Just inside the drawer opening of a benchtop slide stainer, a raised threshold has to stiffen the front edge of the 3 mm floor, which carries two drawers with 45 N of full tanks each, and hold the drawer sensors' leads above spilt alcohol and xylene. Measured back from the front panel's outer face and up from the floor, the panel's rear face is at 2 mm, the floor starts at 5 mm, a drip pan stands from 89 mm back, the drawer frames pass over at 32 mm, and the opening is 742 mm long with its lower edge at 16 mm. An oven case stands 2 mm beyond the opening's right end, from 43 mm back. Three 19 × 19 mm cable mounts sit with their centres 70 mm back, and at mid-length of the machine a nut and screw end stand 3 mm above the floor, 15 mm back; 200 sills are needed a year.

The sill must stiffen a thin floor and give the leads a dry, flat path. A channel folded from 2 mm DC01 and open downward does both. Welded to the floor along its two edges, it closes into a box whose skins lie 16.5 mm apart between their middles, far stiffer than the 3 mm sheet alone.

It is 16 mm high, so its top is level with the opening's lower edge and the drawer frames still pass 16 mm above it, which leaves room for the leads. It is 79 mm deep. The flat between the bends then ends 80 mm back, just behind the cable mounts at 79.5 mm, and the drip pan keeps 5 mm of clearance. The hollow also covers the nut and screw end on the floor.

At 744 mm long it runs 1 mm past the opening at each end, and stays 1 mm clear of the oven case. The top has no holes: the cable mounts are stuck on and nothing is screwed to it, so a hole would only let spilt solvent into the hollow. Laser cutting and two folds need no special tool, and powder coating protects the steel.

CAD program (CadQuery, mm):

```python
"""Sill. x from the machine's middle, y back from the front panel's outer face, z up from the bench; the floor's top is at z = 70."""

import cadquery as cq

T = 2  # sheet thickness
BOTTOM = 65
FLOOR_T = 3
FLOOR = BOTTOM + T + FLOOR_T
SILL_TOP = 86
SILL_DEPTH = 84
DRAWER_X = (-272, 98)
DRAWER_W = 368

x0, x1 = DRAWER_X[0] - DRAWER_W / 2 - 3, DRAWER_X[1] + DRAWER_W / 2 + 3

# inside of the folded sheet
inside = (
    cq.Workplane("XY", origin=(x0, 5 + T, FLOOR))
    .box(x1 - x0, SILL_DEPTH - 5 - 2 * T, SILL_TOP - FLOOR - T, centered=False)
    .edges("|X and >Z")
    .fillet(T)
)

sill = (
    cq.Workplane("XY", origin=(x0, 5, FLOOR))
    .box(x1 - x0, SILL_DEPTH - 5, SILL_TOP - FLOOR, centered=False)
    .edges("|X and >Z")
    .fillet(2 * T)
    .cut(inside)
)

result = sill
```
